Design the top of a water tank that the owner lifts out of a floor robot's dock, carries to the sink and cleans by hand. Datum: centre of the tank, on its rim.

- The tank is ABS with a 3.4 mm wall. Its rim is 170 mm in x by 174 mm in y, with corners of 14 mm at −y and 75 mm at +y. The joint is permanent and watertight.
- A bung with a rubber seal closes an opening of 136 × 64 mm, corners 12 mm, centred at x 0, y −46.
- One hand carries the full tank, 4.4 kg or 43 N, with four fingers.
- The dock's lid is domed. It leaves 49 mm above the rim over the tank's middle and at least 35 mm up to 54 mm either side of it in x, but only about 4 mm over the 75 mm corners.
- Water, detergent and dirt reach it.
- Two go into each dock, 400,000 a year.

A permanent joint to an ABS tank points to welding, so the cap is moulded in ABS too. A lip 3 mm deep drops inside the tank's wall with 0.1 mm of clearance and locates the cap for the weld.

The plate is 2.8 mm thick, which still passes under the lid at the large corners, and carries the opening on one side. An arched handle 108 mm long and 20 mm wide crosses the middle, so the tank hangs nearly level. It leaves about 100 × 26 mm for the fingers and tops out at 33.8 mm, which clears the lid at the handle's ends too.

The arch is 4 mm thick. Taken as a simple beam of 104 mm, 43 N in the middle gives 1,118 N mm on a section of 53 mm³, or 21 MPa. ABS carries about twice that, and the rigid ends help.

A side slide forms the finger room. The plate's top therefore falls 1 mm from the handle to the rim, which lets the slide draw.

The model, in FreeCAD:

```python
"""Tank cap."""

import math
import FreeCAD as App
import Part
from FreeCAD import Vector

DRAFT = 0.7  # degrees, on most moulded walls
TANK_LONG = 170
TANK_WIDE = 174
TANK_CORNER = 75
TANK_WALL = 3.4
HANDLE = (108, 20, 27)


def outline(corners, z, inset=0.0):
    """A polygon at height z, its sides moved in by inset; a third number rounds its corner."""
    spots, ends, edges = [Vector(c[0], c[1], z) for c in corners], [], []
    for k, corner in enumerate(corners):
        here = spots[k]
        back = (spots[k - 1] - here).normalize()
        on = (spots[(k + 1) % len(spots)] - here).normalize()
        half = back.getAngle(on) / 2
        inward = (back + on).normalize()
        here = here + inward * (inset / math.sin(half))
        if len(corner) > 2:
            r = corner[2] - inset
            reach = r / math.tan(half)
            ends.append((here + back * reach, here + inward * (r / math.sin(half) - r), here + on * reach))
        else:
            ends.append((here, None, here))
    for k, (start, middle, end) in enumerate(ends):
        if (ends[k - 1][2] - start).Length > 1e-6:
            edges.append(Part.LineSegment(ends[k - 1][2], start).toShape())
        if middle is not None:
            edges.append(Part.Arc(start, middle, end).toShape())
    return Part.Wire(edges)


def rect(x0, x1, y0, y1):
    return [(x0, y0), (x1, y0), (x1, y1), (x0, y1)]


def prism(corners, z0, z1, draft=DRAFT):
    """Extrudes an outline from z0 to z1; it narrows on the way by its draft."""
    if not draft:
        return Part.Face(outline(corners, z0)).extrude(Vector(0, 0, z1 - z0))
    inset = abs(z1 - z0) * math.tan(math.radians(draft))
    return Part.makeLoft([outline(corners, z0), outline(corners, z1, inset)], True, True)


def block(corners, z0, z1):
    return prism(corners, z0, z1, 0)


def along(corners, x0, x1):
    """Extrudes an outline of (y, z) along x."""
    return block(corners, x0, x1).rotated(Vector(0, 0, 0), Vector(1, 1, 1), 120)


def across(corners, y0, y1, draft=0):
    """Extrudes an outline of (x, z) along y."""
    return prism(corners, -y0, -y1, draft).rotated(Vector(0, 0, 0), Vector(1, 0, 0), 90)


def tank_plan(inset=0.0):
    x, y = TANK_LONG / 2 - inset, TANK_WIDE / 2 - inset
    return [(-x, -y, 14 - inset), (x, -y, 14 - inset), (x, y, TANK_CORNER - inset), (-x, y, TANK_CORNER - inset)]


FILLER = (-68, 68, -78, -14, 12)  # wide enough for a hand


def filler():
    x0, x1, y0, y1, r = FILLER
    return [(x, y, r) for x, y in rect(x0, x1, y0, y1)]


def handle_arch(inset=0.0):
    half, top = HANDLE[0] / 2 - inset, 2.8 + HANDLE[2] + 4 - inset
    return [(-half - 1, 2.8), (half + 1, 2.8), (half, top, 14 - inset), (-half, top, 14 - inset)]


half = HANDLE[1] / 2

handle = across(handle_arch(), -half, half).common(prism(rect(-70, 70, -half, half), 2.8, 40))  # four fingers go under the handle
handle = handle.cut(across(handle_arch(4), half, -half, DRAFT))

plate = block(tank_plan(), 0, 2.8).cut(block(filler(), 0, 2.8))

# locates it for the weld
rib = prism(tank_plan(TANK_WALL + 0.1), 0, -3, 1).cut(prism(tank_plan(TANK_WALL + 2), 0, -3, -1))

# falls to the rim, so that the slide draws
slope = along([(-half, 2), (TANK_WIDE / 2, 2), (TANK_WIDE / 2, 2.8), (-half, 3.8)], -HANDLE[0] / 2 - 2, HANDLE[0] / 2 + 2)
slope = slope.common(block(tank_plan(), 0, 5))

result = plate.multiFuse([handle, rib, slope]).removeSplitter()
Part.show(result)
```
